1,800 a year of a sliding jaw for a three-jaw air gripper that works in coolant and chips. Heights are from the floor it slides on, radii from the gripper's axis, jaw shut.

- Slot: 54 wide and 15 high under two lips, 39 apart, whose tops lie at 24. It ends at a 150 mm round rim. The next jaws lie at 120°.
- Wedge: a T-rib, 24 wide and 5.94 thick, on an 11 mm web, at 45° and falling outward. Its underside crosses the floor at radius 30.5, with 6 mm of room below it. It rises 12 to push the jaw out 12. It is lowered in from above with the jaw 17 out, its toe then at 33.5.
- Cover at 23, out to radius 28.
- Finger: two M8 screws 22 apart along the jaw, 6 mm cross key midway.

The finger takes 1,230 N inward or 1,160 N outward, 65 above its seat; 1,067 N acts along the axis. It must be greased from outside.

A force 65 mm up the finger tips the jaw, so length in the slot matters most. The jaw is 57 long, from radius 13.5 to 70.5. It is milled from 16MnCr5 bar, case-hardened, ground where it slides and nickel plated.

The 14.92 foot takes the tipping and the 38.92 neck steers. The foot is only 52 wide, so its sides run free. Its inner corners are cut by 4 mm, as the three feet would otherwise collide when shut.

The shoulder at 22 passes under the cover. The finger pad starts at radius 32, outside it, and rises to 29, above the lips.

The slanted T-slot has 5 mm hooks, which leave 1 mm under the rib for the grinding wheel. A mouth 4 long and 6 deep lets the toe in from above.

A nipple sunk in the outer end feeds the ramp and, through a cross gallery, the sole and the top of the foot.

The part in CadQuery (millimetres):

```python
"""Jaw. Master jaw; x runs outward from its inner end, z = 0 is its sole."""

from math import cos, radians, sin, tan
import cadquery as cq

WEDGE_ANGLE = 45  # ramps to the axis
GUIDE_PLAY = 0.08  # jaw (IT6) in its slot (H7) before the coats, which take half; any jaw fits any slot
EDGE = 0.5  # chamfers and lead-ins
BREAK = 0.3  # small chamfers, mouths of holes
M3 = (3, 0.5, 2.5)
M6 = (6, 1, 5)
M8 = (8, 1.25, 6.8)
DRILL_POINT = 140
NECK_W = 39
SLOT_H = 15
RIB_T = 6
HOOK_R = 30.5  # where the pulling ramp crosses the slot floor, jaws closed; half the rib still pulls when they are open
JAW_END_R = 70.5  # outer end, closed
JAW_L = 57  # the inner end lies under the cover
JAW_R = JAW_END_R - JAW_L
HOOK_X = HOOK_R - JAW_R
FOOT_W, SHOULDER_H, JAW_H = 52, 22, 29
FOOT_T = SLOT_H - GUIDE_PLAY
PAD_W, PAD_L = 25, 38.5
PAD_X = JAW_L - PAD_L
FINGER_PITCH, FINGER_END = 22, 7.5  # finger face: two M8 threads
FINGER_TAPPED, FINGER_DRILLED = 13, 15.5
KEY_W, KEY_DEPTH = 6, 3  # H8, for a DIN 6885 key
KEY_X = JAW_L - FINGER_END - FINGER_PITCH / 2
STEP_GROOVE_W, STEP_GROOVE_DEPTH = 3, 1.5  # across the neck, behind the pad
UNDERCUT_W, UNDERCUT_DEPTH, UNDERCUT_Z = 1.5, 1, FOOT_T + 0.2  # grinding relief between foot and neck
ROOT_R = 0.5  # inside corners next to the finger pad
NOSE_CORNER = 4  # the feet clear each other
NOSE_LEAD = 0.8  # lead-in all round the inner end
HOOK_T, HOOK_SLOT_W, HOOK_NECK_W = 5, 26, 13
HOOK_MOUTH_L, HOOK_MOUTH_DEPTH, HOOK_MOUTH_CORNER = 4, 6, 3  # takes the rib's toe, and blunts hooks and ramp
NIPPLE_Z, NIPPLE_SEAT_D, NIPPLE_SEAT_DEPTH = 5, 11.5, 10
NIPPLE_TAPPED, NIPPLE_DRILLED = 7, 9.5
GREASE_D, GREASE_L, GALLERY_X = 3, 33, 34.5  # long drilling to the ramp, and the gallery across it
GREASE_SLANT = 6  # it rises, so that the rib covers its end when the jaws are closed and the guides get their share
GALLERY_TAPPED = 3.8
OUTLET_D, OUTLET_PITCH = 2, 42  # from the gallery to the sole and to the top of the foot
RAMP = radians(WEDGE_ANGLE)


def point_length(d, point=DRILL_POINT):
    return d / 2 / tan(radians(point / 2))


def tapped(thread, depth, drill_depth, point=DRILL_POINT):
    """A blind tapped hole, down from the origin, with its drill point and chamfered mouth."""
    major, _, core = thread
    profile = [
        (0, 0),
        (major / 2 + BREAK, 0),
        (major / 2, -BREAK),
        (major / 2, -depth),
        (core / 2, -depth),
        (core / 2, -drill_depth),
        (0, -drill_depth - point_length(core, point)),
    ]
    return cq.Workplane("XZ").polyline(profile).close().revolve(360, (0, 0), (0, 1))


def ramp_plane(x, z):
    """Square to a ramp, with y = 0 on the pulling face and +y toward the pushing face."""
    return cq.Plane(origin=(x, 0, z), xDir=(0, 1, 0), normal=(sin(RAMP), 0, -cos(RAMP)))


def grease_plane():
    """Where the long drilling of a jaw starts, in the nipple's seat"""
    slant = radians(GREASE_SLANT)
    return cq.Plane(
        origin=(JAW_L - NIPPLE_SEAT_DEPTH, 0, NIPPLE_Z), xDir=(0, 1, 0), normal=(cos(slant), 0, -sin(slant))
    )


neck = NECK_W - GUIDE_PLAY

# Foot and neck, with a lead-in round the inner end and a broken edge at the sole's outer end
jaw = (
    cq.Workplane("XY")
    .box(JAW_L, FOOT_W, FOOT_T, centered=(False, True, False))
    .union(cq.Workplane("XY").box(JAW_L, neck, SHOULDER_H, centered=(False, True, False)))
)
jaw = jaw.faces("<X").edges().chamfer(NOSE_LEAD)
jaw = jaw.faces(">X").edges("<Z").chamfer(BREAK)
jaw = jaw.cut(
    cq.Workplane("XY")
    .pushPoints([(0, -FOOT_W / 2), (0, FOOT_W / 2)])
    .polygon(4, 2 * NOSE_CORNER)
    .extrude(FOOT_T)
)

# Grinding reliefs between foot and neck, and chamfers along the foot
jaw = jaw.cut(
    cq.Workplane("YZ")
    .pushPoints([(side * neck / 2, UNDERCUT_Z + UNDERCUT_W / 2) for side in (-1, 1)])
    .rect(2 * UNDERCUT_DEPTH, UNDERCUT_W)
    .extrude(JAW_L)
)
jaw = jaw.cut(
    cq.Workplane("YZ")
    .pushPoints([(side * FOOT_W / 2, FOOT_T) for side in (-1, 1)])
    .polygon(4, 2 * EDGE)
    .extrude(JAW_L)
)

# Finger pad with its key groove and threads
jaw = jaw.union(
    cq.Workplane("XY", origin=(PAD_X, 0, SHOULDER_H))
    .box(PAD_L, PAD_W, JAW_H - SHOULDER_H, centered=(False, True, False))
)
jaw = (
    jaw.edges("|X")
    .filter(lambda e: abs(e.Center().z - SHOULDER_H) < 0.01 and abs(abs(e.Center().y) - PAD_W / 2) < 0.01)
    .fillet(ROOT_R)
)
jaw = jaw.cut(cq.Workplane("XY", origin=(KEY_X, 0, JAW_H - KEY_DEPTH / 2)).box(KEY_W, NECK_W, KEY_DEPTH))
jaw = jaw.faces(">Z").edges().chamfer(BREAK)
for side in (-1, 1):
    jaw = jaw.cut(
        tapped(M8, FINGER_TAPPED, FINGER_DRILLED).translate((KEY_X + side * FINGER_PITCH / 2, 0, JAW_H))
    )
jaw = jaw.cut(
    cq.Workplane("XY")
    .box(STEP_GROOVE_W, NECK_W, 2 * STEP_GROOVE_DEPTH)
    .edges("|Y")
    .fillet(ROOT_R)
    .translate((PAD_X - STEP_GROOVE_W / 2, 0, SHOULDER_H))
)

# Slanted T-slot for the wedge's rib, and its mouth; the sole runs on to the inner end on both sides
half_slot = [
    (HOOK_SLOT_W / 2, RIB_T),
    (HOOK_SLOT_W / 2, 0),
    (HOOK_NECK_W / 2, 0),
    (HOOK_NECK_W / 2, -HOOK_T),
    (HOOK_SLOT_W / 2, -HOOK_T),
    (HOOK_SLOT_W / 2, -HOOK_T - SLOT_H),
]
jaw = jaw.cut(
    cq.Workplane(ramp_plane(HOOK_X, 0))
    .polyline(half_slot + [(-x, y) for x, y in reversed(half_slot)])
    .close()
    .extrude(JAW_L, both=True)
)
jaw = jaw.cut(
    cq.Workplane("XY")
    .box(2 * HOOK_MOUTH_L, HOOK_SLOT_W, HOOK_MOUTH_DEPTH)
    .edges("|Z")
    .fillet(HOOK_MOUTH_CORNER)
    .translate((0, 0, SHOULDER_H - HOOK_MOUTH_DEPTH / 2))
)

# Recess for the nipple, and the grease drillings behind it
seat_mouth = cq.Solid.makeCone(
    NIPPLE_SEAT_D / 2,
    NIPPLE_SEAT_D / 2 + BREAK,
    BREAK,
    pnt=cq.Vector(JAW_L - BREAK, 0, NIPPLE_Z),
    dir=cq.Vector(1, 0, 0),
)
jaw = jaw.cut(cq.Workplane(obj=seat_mouth))
jaw = jaw.cut(
    cq.Workplane("YZ", origin=(JAW_L - NIPPLE_SEAT_DEPTH, 0, NIPPLE_Z))
    .circle(NIPPLE_SEAT_D / 2)
    .extrude(NIPPLE_SEAT_DEPTH)
)
jaw = jaw.cut(
    tapped(M6, NIPPLE_TAPPED, NIPPLE_DRILLED)
    .rotate((0, 0, 0), (0, 1, 0), 90)
    .translate((JAW_L - NIPPLE_SEAT_DEPTH, 0, NIPPLE_Z))
)
jaw = jaw.cut(cq.Workplane(grease_plane()).circle(GREASE_D / 2).extrude(-GREASE_L))

# Gallery with plugged ends; its outlets lie in the running faces
jaw = jaw.cut(
    cq.Workplane("XZ", origin=(GALLERY_X, 0, NIPPLE_Z)).circle(M3[2] / 2).extrude(FOOT_W / 2, both=True)
)
for side in (-1, 1):
    jaw = jaw.cut(
        cq.Workplane("XZ", origin=(GALLERY_X, side * FOOT_W / 2, NIPPLE_Z))
        .circle(M3[0] / 2)
        .extrude(side * GALLERY_TAPPED)
    )
jaw = jaw.cut(
    cq.Workplane("XY")
    .pushPoints([(GALLERY_X, -OUTLET_PITCH / 2), (GALLERY_X, OUTLET_PITCH / 2)])
    .circle(OUTLET_D / 2)
    .extrude(SLOT_H)
)

result = jaw
```
